Heights are from the face that bolts to the grapple's frame; the axis is vertical.
- Job: carry the grapple, turn it, and pass two oil lines down to it.
- Frame: four M16 screws on a 136 mm square.
- Dirt seal on 80 mm diameter, 46 to 53 mm. The housing starts at 46 mm.
- Taper roller bearings: 60 mm bore at 54 to 77 mm, 50 mm bore at 162 to 182 mm, then a tab washer and an M50 x 1.5 nut, 12.25 mm together. Ceiling at 195 mm.
- Oil seal on 55 mm at 85 mm.
- Motor rotor at 90 to 130 mm, with an octagonal bore 50.55 mm across flats.
- Oil enters on the 50 mm journal at 139 and 149 mm, and leaves at two opposite G1/4 ports, 220 bar.
- Load: 15.4 kN sideways, 539 mm below the datum; 520 N m of torque.
- 300 a year.

Bending rules: 15.4 kN × 595 mm is 9.2 kN m at the lower bearing's load centre, or about 430 MPa on 60 mm. The octagon above it is thinner and cut by the oil bores; I estimate 520 MPa there. 42CrMo4 hardened to 40 HRC, about 1,250 MPa in tension, carries that.

A joint between shaft and foot would sit where the moment is high, so they are one forging. Cut from solid, it would start as a 44 kg block. The foot has four lobes for the screws with hollow sides between, and 3° of draft. It is 26 mm thick under the screw heads.

Diameters step down from the foot, so every bearing and seal goes on from the top. The octagon is 50.4 mm across flats, which leaves the rotor 0.15 mm to float, and its flats run out in a radius. Two 10.5 mm bores, 10 mm either side of the axis, are drilled from both ends and plugged. Cross drillings join them to the journal and the ports. Bearing seats and seal journals are ground after hardening.

CAD program (CadQuery, mm):

```python
"""Rotor shaft. One forging with its foot. From the foot up: collar for the dirt seal, lower bearing, motor seal, octagon, swivel, upper bearing, nut."""

from math import asin, cos, degrees, radians, sin, sqrt, tan
import cadquery as cq

LEFT, RIGHT = -1, 1
SIDES = (LEFT, RIGHT)


def polar(r, angle, centre=(0, 0)):
    return centre[0] + r * cos(radians(angle)), centre[1] + r * sin(radians(angle))


def downward(x, y, z):
    return cq.Plane((x, y, z), (1, 0, 0), (0, 0, 1))


def upward(x, y, z):
    return cq.Plane((x, y, z), (1, 0, 0), (0, 0, -1))


def radial(r, angle, z):
    return cq.Plane((*polar(r, angle), z), (0, 0, 1), (*polar(1, angle), 0))


M12_FINE = (12, 1.5, 10.5)
G14 = (13.157, 1.337, 11.8)
RELIEF_W, RELIEF_DEPTH = 3, 1.15


def tapped(thread, length, depth):
    return dict(d=thread[2], depth=depth, tap=thread[0], tap_depth=length)


def drilled(d, depth, flat=False):
    return dict(d=d, depth=depth, flat=flat)


FRAME_TOP = 539
OIL_WAY = 6.8
ROTATOR_TOP = 740
HEAD_H = 71
RING_H = 40
HEAD_Z = ROTATOR_TOP - HEAD_H
RING_Z = HEAD_Z - RING_H
VANE_ANGLES = range(0, 360, 45)
UPPER_BEARING, LOWER_BEARING = (50, 80, 20, 15.5), (60, 95, 23, 17.5)  # 32010 X and 32012 X: bore, outside, width, cup width
CONE_FIT = 0.02
CAGE_ROOM = 4
CONE_FILLET = 1.5
UPPER_CONE_R, LOWER_CONE_R = ((bearing[0] + CONE_FIT) / 2 for bearing in (UPPER_BEARING, LOWER_BEARING))
SWIVEL_JOURNAL = UPPER_BEARING[0]
SEAL_JOURNAL = 55
DRIVE_D = 54
DRIVE_FLATS = 50.4
DRIVE_FILLET = 2.286
DRIVE_RUN_OUT = 2
UPPER_SEAT, LOWER_SEAT, SHAFT_NUT = 32, 13, (70, 11)
TAB_WASHER = (50.2, 61, 1.25)
TAB_R = 22.4
TAB_SLOT_W = 6.35
SWIVEL_ZS = (9, 19)
SWIVEL_WAY = 4.2
DIRT_SEAL = 80, LOWER_BEARING[1], 7
FOOT_BOLT, FOOT_LOBE_R, FOOT_WAIST, FOOT_T, FOOT_H, FOOT_HOLE_D = 68, 17, 64, 26, 44, 17.5
FOOT_SCALLOP, FOOT_FILLET, FOOT_DRAFT, OUTLET_Z = (35, 44), 5, 3, 24
FOOT_SEAT = drilled(34, 2, flat=True)  # spot face under each washer
FOOT_BOLTS = [(a * FOOT_BOLT, b * FOOT_BOLT) for a in SIDES for b in SIDES]
OIL_X = 10
OUTLET_X = FOOT_WAIST - 3  # ISO 1179 ports G1/4
MOTOR_Z = RING_Z - FRAME_TOP
COLLAR_TOP = MOTOR_Z - LOWER_SEAT - LOWER_BEARING[2]
DRIVE_Z = MOTOR_Z - DRIVE_RUN_OUT
NUT_Z = MOTOR_Z + RING_H + UPPER_SEAT + UPPER_BEARING[2]
SHAFT_L = NUT_Z + TAB_WASHER[2] + SHAFT_NUT[1]
SHAFT_RELIEF = (UPPER_BEARING[0] - 2 * RELIEF_DEPTH, NUT_Z - RELIEF_W, NUT_Z)
OIL_BORE = tapped(M12_FINE, 13, SHAFT_L / 2 + 1)  # drilled from both ends
OIL_MOUTHS = [*[upward(s * OIL_X, 0, 0) for s in SIDES], *[downward(s * OIL_X, 0, SHAFT_L) for s in SIDES]]
SHAFT_CROSS_DRILLINGS = [(radial(SWIVEL_JOURNAL / 2, a, MOTOR_Z + RING_H + z), drilled(SWIVEL_WAY, SWIVEL_JOURNAL / 2 - OIL_X)) for a, z in zip((0, 180), SWIVEL_ZS)]
OUTLET_FACE, OUTLET_THREAD, OUTLET_WAY = drilled(22, 5, flat=True), tapped(G14, 13, 17), drilled(OIL_WAY, OUTLET_X - OIL_X)
FOOT_OUTLETS = [(radial(r, a, OUTLET_Z), h) for a in (0, 180) for r, h in ((OUTLET_X + OUTLET_FACE["depth"], OUTLET_FACE), (OUTLET_X, OUTLET_THREAD), (OUTLET_X, OUTLET_WAY))]


def drilling(d, depth, flat=False, tap=None, tap_depth=0):
    """A drilled hole that runs down from its place, with the drill's point unless it is flat, and its thread at the major diameter."""
    point = 0 if flat else d / 2 / tan(radians(59))
    mouth = [(tap / 2, 0), (tap / 2, -tap_depth), (d / 2, -tap_depth)] if tap else [(d / 2, 0)]
    outline = [(0, 0), *mouth, (d / 2, -depth), (0, -depth - point)]
    return cq.Workplane("XZ").polyline(outline).close().revolve()


def foot_outline(z):
    """Four lobes for the bolts, with hollow sides between them, drawn in by the draft at height z."""
    inset = z * tan(radians(FOOT_DRAFT))
    sag = FOOT_BOLT - FOOT_WAIST
    hollow = (FOOT_BOLT**2 + sag**2 - FOOT_LOBE_R**2) / (2 * (FOOT_LOBE_R + sag))
    meet = degrees(asin(FOOT_BOLT / (hollow + FOOT_LOBE_R)))
    lobe = FOOT_LOBE_R - inset
    outline = cq.Workplane("XY", origin=(0, 0, z)).moveTo(*polar(hollow + inset, 180 + meet, (FOOT_WAIST + hollow, 0)))
    for turn in range(0, 360, 90):
        corner = polar(FOOT_BOLT * sqrt(2), turn + 45)
        outline = (
            outline
            .threePointArc(polar(FOOT_WAIST - inset, turn), polar(lobe, turn - meet, corner))
            .threePointArc(polar(lobe, turn + 45, corner), polar(lobe, turn + 90 + meet, corner))
        )
    return outline.close().val()


def foot_forging():
    """The foot before its holes and spot faces."""
    floor = FOOT_T + FOOT_SEAT["depth"]
    scallop = (
        cq.Workplane("XZ")
        .polyline([(0, floor), (FOOT_SCALLOP[0], floor), (FOOT_SCALLOP[1] + 0.5, FOOT_H + 1), (0, FOOT_H + 1)])
        .close()
        .revolve()
        .faces("<Z").edges().fillet(FOOT_FILLET)
    )
    forging = cq.Workplane(obj=cq.Solid.makeLoft([foot_outline(z) for z in (0, FOOT_H)], True))
    for x, y in FOOT_BOLTS:
        forging = forging.cut(scallop.translate((x, y, 0)))
    return forging


COLLAR_CHAMFER, END_CHAMFER = 1, 1.5
LOWER_JOURNALS = [(LOWER_CONE_R, MOTOR_Z - LOWER_SEAT), (SEAL_JOURNAL / 2, MOTOR_Z - LOWER_SEAT + CAGE_ROOM - 0.5), (SEAL_JOURNAL / 2, DRIVE_Z - 1), (DRIVE_D / 2, DRIVE_Z)]
UPPER_JOURNAL = [(DRIVE_D / 2, MOTOR_Z + RING_H - 4), (UPPER_CONE_R, MOTOR_Z + RING_H - 0.5), (UPPER_CONE_R, SHAFT_RELIEF[1])]
RELIEF = [(SHAFT_RELIEF[0] / 2, SHAFT_RELIEF[1]), (SHAFT_RELIEF[0] / 2, SHAFT_RELIEF[2])]
SHAFT_END = [(UPPER_BEARING[0] / 2, NUT_Z), (UPPER_BEARING[0] / 2, SHAFT_L - END_CHAMFER), (UPPER_BEARING[0] / 2 - END_CHAMFER, SHAFT_L), (0, SHAFT_L)]


def drive_flat():
    """One flat of the octagon, which runs out in a radius under the rotor."""
    return (
        cq.Workplane("XY")
        .box(DRIVE_D / 4, DRIVE_D, RING_H + DRIVE_D / 4, centered=(False, True, False))
        .edges("|Y").fillet(DRIVE_FILLET)
        .translate((DRIVE_FLATS / 2, 0, DRIVE_Z))
    )


shaft = (
    cq.Workplane("XZ")
    .moveTo(0, FOOT_H)
    .lineTo(DIRT_SEAL[0] / 2, FOOT_H)
    .lineTo(DIRT_SEAL[0] / 2, COLLAR_TOP - COLLAR_CHAMFER)
    .lineTo(DIRT_SEAL[0] / 2 - COLLAR_CHAMFER, COLLAR_TOP)
    .lineTo(LOWER_CONE_R + CONE_FILLET, COLLAR_TOP)
    .tangentArcPoint((-CONE_FILLET, CONE_FILLET), relative=True)
    .polyline([*LOWER_JOURNALS, *UPPER_JOURNAL, *RELIEF, *SHAFT_END], includeCurrent=True)
    .close()
    .revolve()
)

flat = drive_flat()
for angle in VANE_ANGLES:
    shaft = shaft.cut(flat.rotate((0, 0, 0), (0, 0, 1), angle))

tab_slot = (
    cq.Workplane("XZ", origin=(0, TAB_R, SHAFT_L))
    .slot2D(2 * (SHAFT_L - NUT_Z) + TAB_SLOT_W, TAB_SLOT_W, 90)
    .extrude(-SWIVEL_JOURNAL / 2)
)
shaft = shaft.cut(tab_slot).union(foot_forging())

shaft = (
    shaft
    .copyWorkplane(cq.Workplane("XY", origin=(0, 0, FOOT_T + FOOT_SEAT["depth"])))
    .pushPoints(FOOT_BOLTS)
    .cboreHole(FOOT_HOLE_D, FOOT_SEAT["d"], FOOT_SEAT["depth"])
)

for place, hole in [(place, OIL_BORE) for place in OIL_MOUTHS] + SHAFT_CROSS_DRILLINGS + FOOT_OUTLETS:
    shaft = shaft.cut(cq.Workplane(obj=drilling(**hole).val().moved(cq.Location(place))))

result = shaft
```
